- A bright gold ring that frames the middle of a small dial on a watch face. Each watch has three, so 150,000 a year.
- It lies in a round recess 6.56 mm wide. Heights count from the recess's floor.
- The floor has a V groove, 0.16 mm wide and 0.08 deep, on a 6.25 mm circle.
- Outside the recess the dial's surface stands at 0.1 mm.
- A hand 3.3 mm long sweeps over it, with its underside at 0.4 mm.
- No load but the knocks that a wrist gives; dry, behind glass.

The ring has to be seen, stay put and keep clear of the hand. At 6.5 mm outside it centres itself in the recess with 0.03 mm all round. It is 0.25 mm wide, so it covers the groove with 0.045 mm to spare on each side; cement in the groove holds it and stays out of sight.

With a thickness of 0.2 mm it stands 0.1 mm above the surface round it, enough to catch the light, and leaves 0.2 mm under the hand. The width is also more than the thickness, which keeps the thin web whole in the blanking die.

I blank it from brass C260 strip, tumble off the burr and gild it with 1 µm.

The model, in OpenSCAD:

```openscad
// Inner dial ring.

$fn = 96;

INNER_RING_D = 6.5;
RING_W = 0.25;
RING_T = 0.2;

linear_extrude(RING_T)
    difference() {
        circle(d = INNER_RING_D);
        circle(r = INNER_RING_D / 2 - RING_W);
    }
```
